We need the plate that a welding robot stands on, 300 a year. Take the robot's vertical axis as datum, x across the short side.

- The robot's foot is 370 mm square, held by M16 bolts on a 300 mm square and two Ø10 dowels at (168, ±118).
- Four Ø40 legs stand below at (±245, ±455). Ø76 caps above screw into them with M24 shanks and clamp the plate.
- A connector box, open below, joins the foot on its -x side and stands on the plate too, out to x = -283 and y ±105.
- A motor hangs in the foot. For service it is let down into the plate, past its underside; with its plugs it fills x -195 to -34 and y ±65.
- A 250 x 200 cover closes that opening from below, centred at x = -120, with M6 screws on 230 x 180.

The arm puts in 500 N m steadily and 1,029 N m in a hard stop. Under the steady load the foot may tilt by 0.3 mrad. The floor space is 1,300 x 700 mm and the plate may weigh 160 kg. It stands in a dusty workshop.

Tilt decides the thickness. Treated as a 630 mm wide beam on legs 910 mm apart, a 25 mm plate tilts by 500,000 × 910 / (12 × 206,000 × 820,000) = 0.22 mrad. Over the middle 160 mm the opening leaves only 420 mm of that width, which adds 0.22 × 0.5 × (1 - (375 / 455)³) = 0.05 mrad and makes it 0.27 mrad. With the arm across the plate, half the moment goes each way and twists the 270 mm between foot and legs by 250,000 × 270 / (79,000 × 3,200,000) = 0.27 mrad. Both are within 0.3 mrad, with little to spare. A 20 mm plate would reach 0.53 mrad; 30 mm would exceed the weight limit.

S235 is enough, since stiffness governs and not strength. The outline, 1,150 x 630 mm, and the opening are laser-cut. The opening is 210 x 160 mm with 20 mm corners, which clears motor and plugs.

The M16 holes are tapped through the full 25 mm, so no nuts are needed underneath. The dowel holes are reamed 15 mm deep. The leg holes are Ø27, which leaves the M24 shanks 1.5 mm all round; the caps clamp the plate, so these holes needn't locate it. The cover's holes are drilled right through and tapped M6 for 12 mm from below. They also serve to hold the plate on the router.

The part in OpenSCAD (millimetres):

```openscad
// Floor plate.

$fn = 96;
eps = 0.1;

DRILL_POINT = 140;

PLATE_W = 630;
PLATE_L = 1150;
PLATE_T = 25;
PLATE_CORNER = 5;
LEG_AT = grid(490, 910);
LEG_HOLE = 27;
FOOT_BOLTS_AT = grid(300, 300);
FOOT_BOLT = 16;
FOOT_DOWELS_AT = [[168, -118], [168, 118]];
DOWEL = 10;
DOWEL_DEPTH = 15;
DOWEL_DRILL = DOWEL - 0.2;
DOWEL_DRILLED = DOWEL_DEPTH + 0.5;  // depth of the drill's full diameter
PIT_X = -120;
PIT = [210, 160];
PIT_CORNER = 20;
PIT_AT = grid(230, 180);
PLATE_CLAMP = 5;  // the pit cover's tap holes run right through, under the base, and hold the plate on the router
PIT_COVER_THREAD = 6;  // a thread is drawn at its major diameter
PIT_COVER_DEPTH = 12;

function grid(w, h) = [[-w / 2, -h / 2], [w / 2, -h / 2], [w / 2, h / 2], [-w / 2, h / 2]];

module rounded_rectangle(size, r) {
    offset(r = r)
        square([size[0] - 2 * r, size[1] - 2 * r], center = true);
}

module through_holes(at, d) {
    for (p = at)
        translate([p[0], p[1], -eps])
            cylinder(d = d, h = PLATE_T + 2 * eps);
}

// Reamed hole down from z = 0, with the drill's point below it
module dowel_hole() {
    r = DOWEL / 2;
    core = DOWEL_DRILL / 2;
    tip = DOWEL_DRILLED + core / tan(DRILL_POINT / 2);
    rotate_extrude()
        polygon([
            [0, eps],
            [0, -tip],
            [core, -DOWEL_DRILLED],
            [core, -DOWEL_DEPTH],
            [r, -DOWEL_DEPTH],
            [r, eps]
        ]);
}

module plate() {
    difference() {
        linear_extrude(height = PLATE_T)
            difference() {
                rounded_rectangle([PLATE_W, PLATE_L], PLATE_CORNER);
                translate([PIT_X, 0])
                    rounded_rectangle(PIT, PIT_CORNER);
            }

        // legs
        through_holes(LEG_AT, LEG_HOLE);

        // clamping and pit cover
        translate([PIT_X, 0, 0]) {
            through_holes(PIT_AT, PLATE_CLAMP);
            for (p = PIT_AT)
                translate([p[0], p[1], -eps])
                    cylinder(d = PIT_COVER_THREAD, h = PIT_COVER_DEPTH + eps);
        }

        // foot bolts
        through_holes(FOOT_BOLTS_AT, FOOT_BOLT);

        // dowels
        for (p = FOOT_DOWELS_AT)
            translate([p[0], p[1], PLATE_T])
                dowel_hole();
    }
}

plate();
```
